Four 110 mm rotors share one round duct, and air leaks back up between them. Close that space, and make each jet leave faster than it passes the blades. Datum: craft axis, floor z = 0.

- Rotor axes: 84 mm out on the diagonals. Blades lie within 3.1 mm of z = 54. They are fitted from above and should run close.
- Duct bore: radius 144. A ledge at z = 64.1, reaching in to radius 142, stops the part from above, with bosses for 2.2 mm screws 136 out on x and y.
- Two posts at x = ±33 end at z = 63.5 and take the same screws.
- A motor controller, 44 mm square, stands in the middle up to z = 43 and needs cooling. Four 4 mm guard legs come down to it, 8 mm from the axis.
- The outlet grille's top is at z = 31.

Suction above reaches about 1,000 Pa. Weight matters. 50 a year.

The part is a thin deck with four deep pockets, so I vacuum-form it from clear polycarbonate. The pockets' floors are sawn off, and the holes are routed. Sheet of 1 mm stays near 1 mm in the deck. Each pocket, with its floor, draws the 109 cm² over its mouth out to about 174 cm², so it averages 0.63 mm and ends at about 0.5 mm at its foot. The part is drawn 0.5 mm thick throughout, which would weigh 38 g; the formed one weighs nearer 60 g. Its deck is also about 0.4 mm thicker than the 0.6 mm between the posts' ends and the ledge, and bends by that over the 103 mm from post to rim screw, which takes only a few newtons.

Each bore is 113 mm across at the blades, 1.5 mm clear of their tips. The walls lean 3 degrees, so the part leaves its tool. The mouths are rounded by 2 mm and almost touch their neighbours. Below the blades each bore narrows at 45 degrees to about 90 mm at z = 38, which speeds the jet up. The propellers still enter from above.

Suction lifts the deck. Its rim, 286.4 mm across, bears up against the duct's ledge with four screws, and two more hold the middle down on the posts. A central eye of 24 mm passes the guard legs and draws air over the motor controller.

The part in CadQuery (millimetres):

```python
"""Shroud. Shuts the duct between the rotors, so that they draw their air from above and not from their own jets, and speeds it up. It is clear, as one sees the outlet grille from above; its eye draws air over the motor controller."""

import math
import cadquery as cq

BELLY_Z = 29
OUTLET_T = 2
DOCKS = (0, 90, 180, 270)
LEGS, FAN_R, MOTOR_Z = (45, 135, 225, 315), 84, BELLY_Z + OUTLET_T
MOTOR_H = 19.5
PROP_R = 55
PROP_HUB_H = 7
PROP_Z, TIP_GAP = MOTOR_Z + MOTOR_H + PROP_HUB_H / 2, 1.5
SHROUD_R = 143.2
SHROUD_Z = (38, 64)
SHROUD_T = 0.5
SHROUD_BELL = 2
SHROUD_DRAFT = 3
SHROUD_SCREW_R = 136
SHROUD_HOLE = 3
SHROUD_EYE_D = 24
SHROUD_POST_X = 33
SHROUD_KNEE_Z, SHROUD_KNEE_R, SHROUD_TAPER = 49.5, 8, 45  # under the blades each bore narrows to a nozzle; degrees


def shroud_room(inset, bottom):
    """What lies above the shroud's face, or inset below it: the air over its deck, in its four bell-mouthed bores and in their nozzles, down to bottom."""
    top, lean, taper = SHROUD_Z[1] - inset, math.tan(math.radians(SHROUD_DRAFT)), math.tan(math.radians(SHROUD_TAPER))
    knee_z = SHROUD_KNEE_Z - inset * math.tan(math.radians(SHROUD_DRAFT + SHROUD_TAPER) / 2)
    knee, mouth = [(PROP_R + TIP_GAP + inset + (z - PROP_Z) * lean, z) for z in (knee_z, top)]
    foot = (knee[0] - (knee_z - bottom) * taper, bottom)
    rim = mouth[0] + SHROUD_BELL + 0.5
    section = cq.Sketch().polygon([(0, bottom), foot, knee, mouth, (rim, top), (rim, top + 1), (0, top + 1), (0, bottom)])
    for corner, radius in ((mouth, SHROUD_BELL - inset), (knee, SHROUD_KNEE_R + inset)):
        section = section.reset().vertices(cq.selectors.NearestToPointSelector((*corner, 0))).fillet(radius)
    section.reset()
    one = cq.Workplane("XZ").placeSketch(section).revolve(360, (0, 0, 0), (0, 1, 0)).val()
    bores = cq.Workplane("XY").polarArray(FAN_R, LEGS[0], 360, len(LEGS)).eachpoint(lambda loc: one.moved(loc))
    return cq.Workplane("XY", origin=(0, 0, top)).circle(SHROUD_R + 30).extrude(10).union(bores)


SHROUD_POSTS = [(-SHROUD_POST_X, 0), (SHROUD_POST_X, 0)]

under, over = shroud_room(SHROUD_T, SHROUD_Z[0] - 5), shroud_room(0, SHROUD_Z[0] - 4)
holes = (
    cq.Workplane("XY", origin=(0, 0, SHROUD_Z[1]))
    .circle(SHROUD_EYE_D / 2)
    .polarArray(SHROUD_SCREW_R, 0, 360, len(DOCKS))
    .circle(SHROUD_HOLE / 2)
    .pushPoints(SHROUD_POSTS)
    .circle(SHROUD_HOLE / 2)
    .extrude(-1)
)
shroud = (
    cq.Workplane("XY", origin=(0, 0, SHROUD_Z[0]))
    .circle(SHROUD_R)
    .extrude(SHROUD_Z[1] + 1 - SHROUD_Z[0])
    .intersect(under)
    .cut(over)
    .cut(holes)
)

result = shroud
```
